Front body of a rail-mounted relay socket; it insulates and locates all live metal. Datum: x from the mid-plane, y from the coil end, z from the rear, in mm.

- Relay: blades 4.8 x 0.5, 6 long; crosswise at x 0, y 37.9, 43.1, 48.3; lengthwise at x ±3.75, y 25.5. Contacts reach z 33.7.
- M3 screws, 9 long under heads 4.9 x 2.3, kept captive: x 3.75, y 54.8 and 63.2; x -3.75, y 71.6; x ±3.75, y 4.8. Their tips stand at z 48.1, 29.6, 11.1 and 16.1.
- Clamp cages 5.4 x 4.8 slide 3.2 along z and must not turn at 0.6 Nm.
- Lever: 2.7 eyes at y 24, z 31.3, arms 13.2 apart; swings 30°, 30 N at 41 from its axis. Shut, its stop lugs lie 10.2 apart at y 30 to 34.4, z 28.3 to 29.5, and its 1.5 ejector bar at y 34.4, z 31.9.
- Rear base: 13.9 wide, four barbs at y 9.4 and 67.
- Module collars: 3.9 bores at x ±3.75, y 15.8.
- Marking strip: 14.1 x 1.6 x 1, at y 8.65, flush with the coil face; legs at x ±5.2 to ±5.9, with 0.5 barbs 3.5 behind the strip.
- Bars: front faces at z 20.5 (NC), 15.5 (NO), 11.1 (COM) and 16.1 (coil); the relay contacts' pads reach z 25.
- Rail 35 wide, centred at y 38, front at z 3.5; its latch, 8.3 wide, leaves at the coil end. M3 panel screw instead: x 0, y 30.9.
- Pitch 16; 250 V; V-0; -40 to 70 °C.
- 500,000 a year.

Deep pockets, pivots and snap windows in one insulating body call for injection moulding. Unfilled PA6 V0 lets the thin side walls spring over the base's barbs.

I make it 15.6 mm wide. Each terminal face stands 12.9 mm in front of its screw's tip: 9 mm of shank under a head seated 3.9 mm deep. This gives three steps, at 61, 42.5 and 24 mm, and a coil face at 29 mm. The wells are 5.3 mm wide and 4 mm deep; a ramped nib reaching in 0.6 mm keeps each head.

All inner rooms open to the rear, so one core forms them with 0.5° of draft. The cage pockets' flat walls stop the cages from turning. Unused lanes are cored to a 1.2 mm roof.

The relay seat lies at 34.9 mm, just over the contacts. Its 5.1 x 0.8 mm slots are chamfered to guide the blades. Side slides form the 2.5 mm pivots, the lever's shelves and stop pockets, and the barb windows.

CAD program (FreeCAD, mm):

```python
"""Housing."""

import FreeCAD as App
import Part
from FreeCAD import Vector
from math import copysign, cos, radians, sin, tan

DRAFT = 0.5
SLOPE = tan(radians(DRAFT))
PLAY = 0.1
SIDES = (-1, 1)
HALF = 7.8
INNER = 7.05  # half the room inside, at the rear face
LENGTH = 76.4
END_WALL = 0.9
COLUMN = 3.75
NC_Y, TIER_RISE = 54.8, 8.4
NC_FACE, TIER_STEP = 61, 18.5
NO_Y, NO_FACE = NC_Y + TIER_RISE, NC_FACE - TIER_STEP
COM_Y, COM_FACE = NO_Y + TIER_RISE, NO_FACE - TIER_STEP
COIL_Y, COIL_FACE = 4.8, 29
TIERS = NC, NO, COM, COIL = (NC_Y, NC_FACE, 1), (NO_Y, NO_FACE, 1), (COM_Y, COM_FACE, 1), (COIL_Y, COIL_FACE, -1)  # screw height, face, side of the wire
TERMINALS = {"NC": (COLUMN, *NC), "NO": (COLUMN, *NO), "COM": (-COLUMN, *COM), "A2": (-COLUMN, *COIL), "A1": (COLUMN, *COIL)}
CHANNEL_FLOOR, CHANNEL_DEPTH, CHANNEL_W, DOVETAIL, SETBACK = 3.6, 1.2, 5.1, 67, 1.4
OVERHANG_Y = 50.4
WELL_D, WELL_DEPTH = 5.3, 4
SHANK_HOLE, POCKET_DEPTH = 3.3, WELL_DEPTH + 1.3  # the well's floor takes the screwdriver's push
NIB_W, NIB_REACH, NIB_DEPTH, NIB_LAND, NIB_LEAD = 1.3, 0.6, 1.2, 0.5, 0.4
CELL_HALF, CELL_END, CELL_LEG, SPARE_WALL, PARTITION = 2.8, 2.6, 3.55, 1.2, 1  # cage pockets
ENTRY_DEPTH = 13.6
SEAT_Z, SEAT_Y, SEAT_HALF, SHELF_Z = 34.9, 19.7, 6.4, 28.2
PLATEAU_HALF, PLATEAU_STEP = 4.9, 1.2
GROOVE_Y, TROUGH_Y, TROUGH_Z = (32.1, 35.4), 33, 30.9
LEDGE_ROOT, LEDGE_TIP = 21.2, 20.15
BLADE_PITCH, COM_BLADE, COIL_BLADE = 5.2, 37.9, 25.5  # relay with five flat blades of 4.8 x 0.5
NO_BLADE, NC_BLADE = COM_BLADE + BLADE_PITCH, COM_BLADE + 2 * BLADE_PITCH
BLADES = [(0, NC_BLADE, 0, 2.0), (0, NO_BLADE, 0, 2.0), (0, COM_BLADE, 0, 2.0), (-COLUMN, COIL_BLADE, 90, 1.7), (COLUMN, COIL_BLADE, 90, 1.7)]  # x, y, angle, width of the recess
RECESS_L, RECESS_DEPTH, SLOT_L, SLOT_W, SLOT_LEAD = 7.7, 0.4, 5.1, 0.8, 0.5
CONTACT_ROOF, CONTACT_CELL, PAD_ROOM = 33.8, (2.85, 1.85), 2.1  # half sizes of a contact's cell, and room for its bar
FLANK_X, FLANK_ROOF, BORE_CORING, TUBE_WALL = (3.3, 5.5), 32.6, (29, 35), 0.5  # coring in the relay seat
COIL_ROOMS, SEAT_CORING, BEND_ROOM = ((8.4, 19.5), (20.4, 27.2)), 24.3, 0.4  # the wall between the coil rooms holds the bar
BORE_Y, BORE_D, BORE_FLOOR, FIXING_D = 30.9, 6, 20, 3.4  # takes an M3 panel screw
KEY_HALF, KEY_Y, KEY_FLOOR = 1.1, (16.5, 23.6), 27
MODULE_Y, MODULE_D, MODULE_ROOF = 15.8, 3.9, 26.2
MODULE_KEY, MODULE_KEY_W = (1.3, 11.6), 3.5
PIVOT_Y, PIVOT_Z, PIVOT_D, PIVOT_LEAD = 24, 31.3, 2.5, 0.9
BUMP_Y, BUMP_Z, BUMP_H = (41.5, 44.6), (29.65, 30.25, 32), 0.8  # the bumps press the shut lever's tails on the shelves
WINDOW_Y, WINDOW_L, WINDOW_Z = (9.4, 67), 4, (2.1, 4.3)
CUTOUT_L = 36  # clears the rail
STRIP_Y, STRIP_L, STRIP_W, STRIP_T = 8.65, 14.1, 1.6, 1
PEG_X = (5.2, 5.9)
PEG_L = 3.5
PEG_BARB = 0.5
RAIL_Y = 38
RAIL_FLOOR = 3.5
BASE_TOP = 5
BASE_HALF = 6.95
SKIRT_Y, SKIRT_TOP = 62, 9  # gives the COM cage over 5.5 of creepage to the side window
LATCH_HALF = 4.15
SLIDE_PLAY = 0.2
SCREW_L = 9
HEAD_SEAT = WELL_DEPTH - PLAY
TONGUE_DEPTH = HEAD_SEAT + SCREW_L
CAGE_L = 4.8
RELAY_LEAF_Z = 21.5
RUN_Z = {"NC": 20.5, "NO": 15.5, "COM": COM_FACE - TONGUE_DEPTH, "coil": COIL_FACE - TONGUE_DEPTH}  # front faces
PAD_LAP = 3.5
PAD_TOP = RELAY_LEAF_Z + PAD_LAP
PAD_ROOF = PAD_TOP + PLAY
SWING = 30
HEEL = (21, 28.3)
EJECTOR = (34.4, 31.9)
LUG_IN, LUG_Y, LUG_Z, LUG_ROOM = 5.1, (30, EJECTOR[0]), (HEEL[1], 29.5), 0.2  # lugs inside the arms end the swing


def prism(points, along):
    """The closed outline through these points, extruded along a vector."""
    return Part.Face(Part.makePolygon(points + points[:1])).extrude(along)


def side_prism(points, x, length):
    """A side outline of (y, z) points at this x, extruded along x."""
    return prism([Vector(x, y, z) for y, z in points], Vector(length, 0, 0))


def tapered(base, tip):
    """The flat-sided solid between two outlines with matching corners."""
    sides = [[base[i - 1], base[i], tip[i], tip[i - 1]] for i in range(len(base))]
    faces = [Part.Face(Part.makePolygon(points + points[:1])) for points in [base, tip] + sides]
    return Part.Solid(Part.Shell(faces))


def drafted(x0, x1, y0, y1, z0, z1):
    """A block of these sizes at z0, which narrows by the draft toward z1."""
    x0, x1 = sorted((x0, x1))
    y0, y1 = sorted((y0, y1))
    ends = []
    for z in (z0, z1):
        d = abs(z - z0) * SLOPE
        ends.append([Vector(x0 + d, y0 + d, z), Vector(x1 - d, y0 + d, z), Vector(x1 - d, y1 - d, z), Vector(x0 + d, y1 - d, z)])
    return tapered(*ends)


def box(x0, x1, y0, y1, z0, z1):
    """A plain block between these faces."""
    return Part.makeBox(abs(x1 - x0), abs(y1 - y0), abs(z1 - z0), Vector(min(x0, x1), min(y0, y1), min(z0, z1)))


def rectangle(length, width, z):
    """A rectangular wire at this z, centred on the z axis."""
    x, y = length / 2, width / 2
    return Part.makePolygon([Vector(-x, -y, z), Vector(x, -y, z), Vector(x, y, z), Vector(-x, y, z), Vector(-x, -y, z)])


def tier_edge(y, face, way, end):
    """Side outline of a tier's wire side, from its face back to z = end."""
    floor = y + way * CHANNEL_FLOOR
    top = floor + way * CHANNEL_DEPTH
    return [(floor, face), (floor, face - SETBACK), (top, face - SETBACK), (top + way * (face - SETBACK - end) * SLOPE, end)]


def channel(x, y, face, way):
    """A dovetail channel, which narrows by the draft from its mouth."""
    angle = radians(DOVETAIL)
    ends = []
    for depth in (0, TIER_STEP - SETBACK):
        inset = depth * SLOPE
        low, high = inset, 2 * CHANNEL_DEPTH - inset
        wide, narrow = (CHANNEL_W / 2 - v / tan(angle) - inset / sin(angle) for v in (low, high))
        corners = ((-wide, low), (wide, low), (narrow, high), (-narrow, high))
        ends.append([Vector(x + u, y + way * (CHANNEL_FLOOR + v), face - SETBACK - depth) for u, v in corners])
    return tapered(*ends)


def cell(x, y, face, way):
    """A cage pocket's sizes at the rear face. NC and NO have room for the bar's leg; the others guide the cage at both ends."""
    grow = (face - POCKET_DEPTH) * SLOPE
    inner = CELL_END if (x, y, face, way) in (TERMINALS["COM"], TERMINALS["A1"], TERMINALS["A2"]) else CELL_LEG
    return x - CELL_HALF - grow, x + CELL_HALF + grow, y - way * (inner + grow), y + way * (CELL_END + grow)


def housing_rooms():
    """The rooms inside the housing. All open to the rear, where their sizes are given."""
    rooms = [drafted(-INNER, INNER, END_WALL, LENGTH - END_WALL, 0, BASE_TOP)]
    rooms.append(drafted(-LATCH_HALF - SLIDE_PLAY, LATCH_HALF + SLIDE_PLAY, -1, 2, 0, RAIL_FLOOR))
    for tier in TIERS:
        y, face, way = tier
        for x in (-COLUMN, COLUMN):
            x0, x1, y0, y1 = cell(x, *tier)
            if (x, *tier) in TERMINALS.values():
                entry = y + way * (CHANNEL_FLOOR + (face - SETBACK) * SLOPE)  # meets the channel's floor: the wire entry
                rooms += [drafted(x0, x1, y0, y1, 0, face - POCKET_DEPTH), drafted(x0, x1, y0, entry, 0, face - ENTRY_DEPTH)]
            else:
                rooms.append(drafted(copysign(PARTITION - min(abs(x0), abs(x1)), x), copysign(INNER, x), y0, y1, 0, face - SPARE_WALL))
    # Beside the COM cage: room for the base's skirt, and coring
    rooms.append(drafted(-INNER, -COLUMN, SKIRT_Y, LENGTH - END_WALL, 0, SKIRT_TOP + PLAY))
    rooms.append(drafted(-INNER, -PARTITION / 2, NO_Y, cell(*TERMINALS["COM"])[2] - PARTITION, 0, COM_FACE - SPARE_WALL))
    # Load side: a cell for each contact, and crossings whose roofs hold the bars
    along, across = CONTACT_CELL
    for y in (NC_BLADE, NO_BLADE, COM_BLADE):
        rooms += [drafted(-along, along, y - across, y + across, 0, CONTACT_ROOF), drafted(-INNER, INNER, y - PAD_ROOM, y + PAD_ROOM, 0, PAD_ROOF)]
        rooms += [drafted(s * FLANK_X[0], s * FLANK_X[1], y - across, y + across, 0, FLANK_ROOF) for s in SIDES]
    crossings = [(NC_BLADE, NC_Y, PAD_ROOF), (NO_BLADE, NO_Y, RUN_Z["NO"] + PLAY), (NC_Y, NO_Y, RUN_Z["NO"] + BEND_ROOM), (COM_BLADE, COM_Y - CAGE_L / 2, RUN_Z["COM"] + PLAY)]
    rooms += [drafted(-INNER, INNER, y0, y1, 0, roof) for y0, y1, roof in crossings]
    # Coil side: a lane for each bar, a cell for its relay contact, room for the strip's barb, and coring beside the fixing bore
    tube = Part.makeCone(BORE_D / 2 + TUBE_WALL, BORE_D / 2 + TUBE_WALL + SEAT_Z * SLOPE, SEAT_Z, Vector(0, BORE_Y, 0))
    tube = tube.rotated(Vector(0, BORE_Y, 0), Vector(0, 0, 1), 90)  # keeps the cone's seam out of the coring
    for s in SIDES:
        x0, x1, y0 = s * PARTITION / 2, s * INNER, COIL_Y + CAGE_L / 2
        rooms += [drafted(x0, x1, y0, COIL_BLADE, 0, RUN_Z["coil"] + PLAY), *[drafted(x0, x1, *ends, 0, MODULE_ROOF) for ends in COIL_ROOMS]]
        rooms.append(drafted(s * (COLUMN - across), s * (COLUMN + across), COIL_BLADE - along, COIL_BLADE + along, 0, CONTACT_ROOF))
        rooms.append(drafted(x0, s * COLUMN, SEAT_CORING, COIL_ROOMS[1][1], 0, CONTACT_ROOF))
        rooms.append(drafted(s * COLUMN, x1, COIL_BLADE - along, COIL_BLADE + along, 0, SHELF_Z - SPARE_WALL))
        rooms.append(drafted(s * (PEG_X[0] - 2 * PEG_BARB), x1, y0, MODULE_Y, 0, COIL_FACE - STRIP_T - PEG_L + PLAY))
        rooms += drafted(s * (COLUMN - across), x1, *BORE_CORING, 0, SHELF_Z - SPARE_WALL).cut(tube).Solids
    for x, y, face, _ in TERMINALS.values():
        rooms.append(Part.makeCylinder(SHANK_HOLE / 2, POCKET_DEPTH - WELL_DEPTH, Vector(x, y, face - POCKET_DEPTH)))
        rooms.append(drafted(x, x + (WELL_D + PLAY) / 2, y - (NIB_W + PLAY) / 2, y + (NIB_W + PLAY) / 2, face - POCKET_DEPTH, face - NIB_DEPTH))  # window under the nib
    rooms.append(Part.makeCone(FIXING_D / 2 + BORE_FLOOR * SLOPE, FIXING_D / 2, BORE_FLOOR, Vector(0, BORE_Y, 0)))
    return rooms


def lug_roof(y):
    """The z of the lugs' front faces at this y, with the lever swung open."""
    return PIVOT_Z + (y - PIVOT_Y) * tan(radians(SWING)) + (LUG_Z[1] - PIVOT_Z) / cos(radians(SWING))


# Stepped side outline
housing = side_prism([
    *tier_edge(*COIL, 0)[::-1], (SEAT_Y - (SEAT_Z - COIL_FACE) * SLOPE, COIL_FACE), (SEAT_Y, SEAT_Z),
    (OVERHANG_Y - (NC_FACE - SEAT_Z) * SLOPE, SEAT_Z), (OVERHANG_Y, NC_FACE),
    *tier_edge(*NC, NO_FACE), *tier_edge(*NO, COM_FACE), *tier_edge(*COM, 0)], -HALF, 2 * HALF)
housing = housing.cut(box(-HALF, HALF, RAIL_Y - CUTOUT_L / 2, RAIL_Y + CUTOUT_L / 2, 0, RAIL_FLOOR))

# Dovetail channels
housing = housing.cut([channel(s * COLUMN, *tier) for tier in TIERS for s in SIDES])

# Screw wells: the head is pressed in past a ramped nib, which then keeps it
for x, y, face, _ in TERMINALS.values():
    well = Part.makeCone(WELL_D / 2 - WELL_DEPTH * SLOPE, WELL_D / 2, WELL_DEPTH, Vector(x, y, face - WELL_DEPTH))
    points = ((PLAY, 0), (NIB_LEAD - NIB_REACH, 0), (-NIB_REACH, NIB_LAND - NIB_DEPTH), (-NIB_REACH, -NIB_DEPTH), (PLAY, -NIB_DEPTH))
    nib = prism([Vector(x + WELL_D / 2 + u, y - NIB_W / 2, face + v) for u, v in points], Vector(0, NIB_W, 0))
    housing = housing.cut(well).fuse(nib)

# Shelves for the lever's arms, with a ledge under each heel
shelf_end, seat_end = (OVERHANG_Y - (NC_FACE - z) * SLOPE for z in (SHELF_Z, SEAT_Z))
for s in SIDES:
    housing = housing.cut(side_prism(
        [(LEDGE_ROOT, SHELF_Z), (shelf_end, SHELF_Z), (seat_end, SEAT_Z), (LEDGE_TIP, SEAT_Z), (LEDGE_ROOT, PIVOT_Z)],
        s * SEAT_HALF, s * HALF))
    housing = housing.cut(box(s * PLATEAU_HALF, s * SEAT_HALF, GROOVE_Y[1], seat_end, SEAT_Z - PLATEAU_STEP, SEAT_Z))
    # Pocket whose roof stops the lever's lug
    low, (mouth, high) = LUG_Y[0] - LUG_ROOM, GROOVE_Y
    housing = housing.cut(side_prism(
        [(low, SHELF_Z), (high, SHELF_Z), (high, lug_roof(mouth)), (mouth, lug_roof(mouth)), (low, lug_roof(low))],
        s * (LUG_IN - LUG_ROOM), s * HALF))
    # Pivot, with a lead-in for the lever, which goes on swung open
    rim = PIVOT_D / 2
    pivot = Part.makeCylinder(rim, HALF - SEAT_HALF, Vector(s * SEAT_HALF, 0, 0), Vector(s, 0, 0))
    run = HALF - SEAT_HALF - PLAY
    points = ((HALF, rim - PIVOT_LEAD), (HALF, rim + PIVOT_LEAD), (HALF - 2 * run, rim + PIVOT_LEAD))  # the ramp runs on past the rim
    pivot = pivot.cut(prism([Vector(s * u, v, -rim) for u, v in points], Vector(0, 0, PIVOT_D)))
    housing = housing.fuse(pivot.rotated(Vector(), Vector(1, 0, 0), SWING).translated(Vector(0, PIVOT_Y, PIVOT_Z)))
    # Detent bump
    points = ((SEAT_HALF, BUMP_Z[0]), (SEAT_HALF + BUMP_H, BUMP_Z[1]), (SEAT_HALF, BUMP_Z[2]))
    housing = housing.fuse(prism([Vector(s * u, BUMP_Y[0], z) for u, z in points], Vector(0, BUMP_Y[1] - BUMP_Y[0], 0)))
    # Windows for the base's barbs
    housing = housing.cut([box(s * BASE_HALF, s * HALF, y - WINDOW_L / 2, y + WINDOW_L / 2, *WINDOW_Z) for y in WINDOW_Y])

# Relay seat: stepped ejector groove, fixing bore, key slot and blade slots, chamfered all round
housing = housing.cut([box(-SEAT_HALF, SEAT_HALF, y, GROOVE_Y[1], z, SEAT_Z) for y, z in ((GROOVE_Y[0], SEAT_Z - PLATEAU_STEP), (TROUGH_Y, TROUGH_Z))])
depth = SEAT_Z - BORE_FLOOR
housing = housing.cut(Part.makeCone(BORE_D / 2, BORE_D / 2 - depth * SLOPE, depth, Vector(0, BORE_Y, SEAT_Z), Vector(0, 0, -1)))
housing = housing.cut(drafted(-KEY_HALF, KEY_HALF, *KEY_Y, SEAT_Z, KEY_FLOOR))
for x, y, angle, width in BLADES:
    recess = Part.Face(rectangle(RECESS_L, width, 0)).extrude(Vector(0, 0, -RECESS_DEPTH))
    throat = rectangle(SLOT_L, SLOT_W, -RECESS_DEPTH - SLOT_LEAD)
    lead = Part.makeLoft([rectangle(SLOT_L + 2 * SLOT_LEAD, width, -RECESS_DEPTH), throat], True, True)
    slot = Part.Face(throat).extrude(Vector(0, 0, -SLOT_LEAD))
    for tool in (recess, lead, slot):
        housing = housing.cut(tool.rotated(Vector(), Vector(0, 0, 1), angle).translated(Vector(x, y, SEAT_Z)))

# Module bay: two bores, the right one with a keyed extension
housing = housing.cut([Part.makeCylinder(MODULE_D / 2, COIL_FACE - MODULE_ROOF, Vector(s * COLUMN, MODULE_Y, MODULE_ROOF)) for s in SIDES])
key, bore = Vector(*MODULE_KEY, KEY_FLOOR), Vector(COLUMN, MODULE_Y, KEY_FLOOR)
along = (bore - key).normalize() * (MODULE_KEY_W / 2)
across = Vector(-along.y, along.x, 0)
edges = [
    Part.Arc(key + across, key - along, key - across),
    Part.LineSegment(key - across, bore - across),
    Part.Arc(bore - across, bore + along, bore + across),
    Part.LineSegment(bore + across, key + across),
]
housing = housing.cut(Part.Face(Part.Wire([edge.toShape() for edge in edges])).extrude(Vector(0, 0, COIL_FACE - KEY_FLOOR)))

# Seat of the marking strip
edges, floor = [STRIP_Y + s * (STRIP_W + PLAY) / 2 for s in SIDES], COIL_FACE - STRIP_T
housing = housing.cut(box(-(STRIP_L + PLAY) / 2, (STRIP_L + PLAY) / 2, *edges, floor, COIL_FACE))
housing = housing.cut([drafted(s * (PEG_X[0] - PEG_BARB - PLAY), s * (PEG_X[1] + PLAY), *edges, floor, floor - PEG_L) for s in SIDES])

housing = housing.cut(housing_rooms())

result = housing.removeSplitter()
Part.show(result)
```
